Two braced towers hold the actuators of a shake table's upper deck. Each tower has two of these rear legs. Heights are over the pier it stands on.

- The leg stands on a welded plate whose top is at 842 mm, and ends at 3,984 mm under a welded cap.
- Braces, 203.2 mm square, meet it on two neighbouring faces at 979, 1,851, 2,109 and 2,981 mm.
- Beams, 254 mm square, meet it at 3,242 and 3,857 mm.
- Axial load is up to 600 kN, push or pull. Between the two beams it also bends with about 50 kN m.
- Everything is welded, indoors.
- Four legs a year.

Braces arrive on two faces at right angles, so a square hollow section suits better than an I-beam. The leg is 254 mm S355 box with a 12.7 mm wall and 25.4 mm corners. That leaves a flat exactly 203.2 mm wide on each face, so the braces land on flat steel.

With about 11,840 mm² of section, 600 kN gives 51 MPa. Near the top, 50 kN m adds about 56 MPa. The braces hold the leg at least every 872 mm, so buckling does not decide.

It is sawn square to 3,142 mm. An 8 mm vent lets air out during welding. It sits 605 mm up, about halfway between two brace joints and clear of their welds. The leg is painted with the tower.

The model, in build123d:

```python
"""Outer leg. z = 0 is its lower end, 842 mm over the pier."""

import math
from collections import namedtuple
from build123d import *

ON_BASE = (Align.CENTER, Align.CENTER, Align.MIN)


def tan(angle):
    return math.tan(math.radians(angle))


T32 = 31.75
BoxTube = namedtuple("BoxTube", "w h wall r")
Tube = namedtuple("Tube", "d wall")
Drilling = namedtuple("Drilling", "at along d depth tap tap_depth pitch countersink ream", defaults=(0, 0, 0, 0, 0))
VENT = 8  # lets the air out of a tube that is welded shut
LEG = BoxTube(254, 254, 12.7, 25.4)
PANEL_H = 1130
SPLICE_Z = 810
X_CENTRES = (1415, 1415 + PANEL_H)
TOWER_TOP = 3984


def drill(holes):
    """Takes drilled and tapped holes out of the part being built. A drill ends in its point."""
    for hole in holes:
        mouth = Plane(hole.at, z_dir=hole.along)
        with Locations(mouth):
            Cylinder(hole.d / 2, hole.depth, align=ON_BASE, mode=Mode.SUBTRACT)
            if hole.tap:
                Cylinder(hole.tap / 2, hole.tap_depth, align=ON_BASE, mode=Mode.SUBTRACT)
            if hole.countersink:
                Cone(hole.countersink / 2, hole.d / 2, (hole.countersink - hole.d) / 2, align=ON_BASE, mode=Mode.SUBTRACT)
        with Locations(mouth.offset(hole.depth)):
            Cone(hole.d / 2, 0, 0.3 * hole.d, align=ON_BASE, mode=Mode.SUBTRACT)


def vent(stock, length):
    """One small hole on the middle line of a tube's +x wall, at half the given length."""
    return [Drilling((stock[0] / 2, 0, length / 2), (-1, 0, 0), VENT, stock.wall + 2)]


OUTER_LEG_L = TOWER_TOP - SPLICE_Z - T32
stock = LEG
length = OUTER_LEG_L
mitres = (0, 0)
holes = vent(LEG, 2 * (X_CENTRES[0] - SPLICE_Z))

over = stock[0] if any(mitres) else 0
with BuildPart() as part:
    with BuildSketch(Plane.XY.offset(-over)):
        if isinstance(stock, Tube):
            Circle(stock.d / 2)
            Circle(stock.d / 2 - stock.wall, mode=Mode.SUBTRACT)
        elif stock.r:
            RectangleRounded(stock.w, stock.h, stock.r)
            RectangleRounded(stock.w - 2 * stock.wall, stock.h - 2 * stock.wall, stock.r - stock.wall, mode=Mode.SUBTRACT)
        else:
            Rectangle(stock.w, stock.h)
            Rectangle(stock.w - 2 * stock.wall, stock.h - 2 * stock.wall, mode=Mode.SUBTRACT)
    extrude(amount=length + 2 * over)
    if over:
        split(bisect_by=Plane((0, 0, 0), z_dir=(-tan(mitres[0]), 0, 1)), keep=Keep.TOP)
        split(bisect_by=Plane((0, 0, length), z_dir=(-tan(mitres[1]), 0, 1)), keep=Keep.BOTTOM)
    drill(holes)

result = part.part
```
